- A smooth jacket on a battery's lead post, for an O-ring to slide on. Datum: top of the post.
- Post: neck 22 mm across from 1 to 23 mm down, with three ring grooves 1 mm deep. At 24 mm it is 26 mm across, and there a chamfered hexagon begins, 27 mm across flats, which runs to 39 mm down and slides in a socket under the lid.
- A brass terminal, 20 mm across, stands on the post.
- O-ring 25 x 4 mm in a fixed gland about 32 mm across, centred 7 mm down.
- The post creeps up by as much as 12 mm over 15 years, and the seal must hold throughout.
- Above is a fixed collar with a 27 mm bore, closing in 13.5 mm up.
- Acid mist below; none may creep up along the lead.
- Yearly need: 40,000.

Cast lead is too soft and rough for a sliding seal. PP is smooth and withstands acid, but bonds poorly to metal, so the sleeve is moulded straight onto the post. It shrinks into the three grooves, which hold it and lengthen the way for creeping acid.

It runs from 24 mm below the post's top, flush with the hexagon's 26 mm top edge, to 1 mm above it, where it covers the joint between lead and brass. After 12.5 mm of rise it would just reach the collar's step.

One degree of draft takes the outside from 26 mm to 25.1 mm at the top. The O-ring meets 25.4 mm at first and 25.8 mm after 12.5 mm of rise, so its squeeze goes from 18 to 24%. A 1.5 mm radius at the top lets the ring slip on without a cut.

The part in build123d (millimetres):

```python
"""Post sleeve."""

from functools import cache
from math import radians, tan
from build123d import *

CASE_DRAFT = 0.5
DRAFT = 1
TERMINAL_D = 20
TERMINAL_CHAMFER = 0.5
TERMINAL_H = 24
SHANK_D = 14
SOLDER_GAP, POST_BORE_DEPTH = 0.05, 24.5
KEY_DEPTH, KEY_PITCH, KEYS = 1, 6, 3  # ring grooves under the sleeve
POST_D = 26
POST_L = 72
POST_NECK_D = 22
HEX_FLATS, HEX_L, HEX_CHAMFER = 27, 12, 1.5
SLEEVE_L, SLEEVE_TOP = 24, 1
STRAP_T = 12
STANDING = (Align.CENTER, Align.CENTER, Align.MIN)
CUT = Mode.SUBTRACT


def lean(height, draft=CASE_DRAFT):
    """What a drafted wall gives way over its height."""
    return abs(height) * tan(radians(draft))


def boss(d, start, end, mode=Mode.ADD):
    """A round boss or bore on z: d across at its start, drafted toward its end."""
    with Locations(Location((0, 0, start), (0 if end > start else 180, 0, 0))):
        return Cone(d / 2, d / 2 - lean(end - start, DRAFT), abs(end - start), align=STANDING, mode=mode)


def rims(builder, z):
    """The edges that lie at height z, shortest first."""
    return builder.edges().filter_by(Plane.XY).filter_by_position(Axis.Z, z - 0.01, z + 0.01).sort_by(SortBy.LENGTH)


def hexagon(flats, z):
    """A hexagon at height z, with two corners on y."""
    with BuildSketch(Plane.XY.offset(z)) as outline:
        RegularPolygon(flats / 2, 6, major_radius=False, rotation=90)
    return outline.sketch


@cache
def post():
    # Solid under the blind bore for its insert; its hexagon slides in the lid's socket
    r, over_corners, foot, key = POST_D / 2, 0.6 * HEX_FLATS, STRAP_T - POST_L, -SLEEVE_L - HEX_CHAMFER
    with BuildPart() as column:
        with BuildSketch(Plane.XZ):
            Polygon((0, 0), (0, foot), (r, foot), (r, key - HEX_L - HEX_CHAMFER), (over_corners, key - HEX_L), (over_corners, key),
                    (r, -SLEEVE_L), (POST_NECK_D / 2, 1 - SLEEVE_L), (POST_NECK_D / 2, -1), (TERMINAL_D / 2, 0), align=None)
            with Locations([(POST_NECK_D / 2 + KEY_DEPTH, -KEY_PITCH * (i + 1)) for i in range(KEYS)]):
                Circle(2 * KEY_DEPTH, mode=CUT)
        revolve()
        extrude(hexagon(HEX_FLATS, 0), -POST_L, mode=Mode.INTERSECT)
        CounterSinkHole(SHANK_D / 2 + SOLDER_GAP, SHANK_D / 2 + TERMINAL_CHAMFER, POST_BORE_DEPTH, 90)
    return column.part


@cache
def make_post_sleeve():
    """Shrinks into the post's grooves, and slides in the O-ring as the plates grow."""
    with BuildPart() as sleeve:
        boss(POST_D, -SLEEVE_L, SLEEVE_TOP)
        fillet(rims(sleeve, SLEEVE_TOP), 1.5)
        Cylinder(TERMINAL_D / 2, TERMINAL_H, align=STANDING, mode=CUT)
        Hole(SHANK_D / 2 + KEY_DEPTH)
        add(post(), mode=CUT)
    return sleeve.part


result = make_post_sleeve()
```
